Each rotor motor of a drone sits on a separate plate, which is screwed to the tray of its mount. Please design that plate; the yearly need is 150.

Datum: the rotor's axis, with the arm toward -x. The tray is tapped M2.5 on a 36 x 36 mm square, is 5 mm thick, and has a 35 mm hole in its middle. M2.5 x 6 screws come from above.

The motor, 46 mm across, has four M3 threads on a 25 mm circle, at 45 degrees to the arm, through a base 4.5 mm thick with windings above. M3 x 6 screws come from below. Leave 9 mm open under the shaft's end. Three leads in a rubber grommet of 4.6 x 11.6 mm pass at x = -15, the long side across the arm.

The load is 22 N of upward thrust and 0.5 N m of torque. Outdoors, dry.

The screws settle the thickness. An M3 x 6 through 2 mm of plate goes 4 mm into the motor's 4.5 mm base. Through 1 mm it would go 5 mm and reach toward the windings. The M2.5 screws likewise get 4 mm in the 5 mm tray.

It is flat with holes, so it is laser cut from aluminium 6061-T6, tumbled to take off the burrs and anodised.

The outline is a 43 mm square, inside the motor's 46 mm circle at the middle of each side. Its corner radius of 3.5 mm is centred on the tray screws, so an even 2 mm of metal is left round each 2.9 mm hole.

The motor's 3.4 mm holes fall over the tray's opening, where a key can reach the screws from below. The slot for the leads is 5 x 12 mm with rounded corners, 0.4 mm larger than the grommet each way.

The model, in build123d:

```python
"""Motor plate."""

import math
from build123d import *

M25_CLEAR = 2.9
M3_CLEAR = 3.4
TRAY_SCREWS = 36
MOTOR_PLATE_T, MOTOR_PLATE_L, MOTOR_PLATE_R, MOTOR_RELIEF_D = 2, 43, 3.5, 9
PHASE_X = -15
PHASE_SLOT = (5, 12)
MOTOR_PCD = 25


def turned(x, y, angle):
    """The point (x, y) turned anticlockwise about the origin."""
    c, s = math.cos(math.radians(angle)), math.sin(math.radians(angle))
    return x * c - y * s, x * s + y * c


def fourfold(x, y):
    return [(x, y), (-x, y), (-x, -y), (x, -y)]


TRAY_HOLES = fourfold(TRAY_SCREWS / 2, TRAY_SCREWS / 2)
MOTOR_HOLES = fourfold(*turned(MOTOR_PCD / 2, 0, 45))

with BuildPart() as plate:
    with BuildSketch():
        RectangleRounded(MOTOR_PLATE_L, MOTOR_PLATE_L, MOTOR_PLATE_R)
        Circle(MOTOR_RELIEF_D / 2, mode=Mode.SUBTRACT)
        with Locations((PHASE_X, 0)):
            RectangleRounded(*PHASE_SLOT, 2, mode=Mode.SUBTRACT)
        with Locations(*MOTOR_HOLES):
            Circle(M3_CLEAR / 2, mode=Mode.SUBTRACT)
        with Locations(*TRAY_HOLES):
            Circle(M25_CLEAR / 2, mode=Mode.SUBTRACT)
    extrude(amount=MOTOR_PLATE_T)

result = plate.part
```
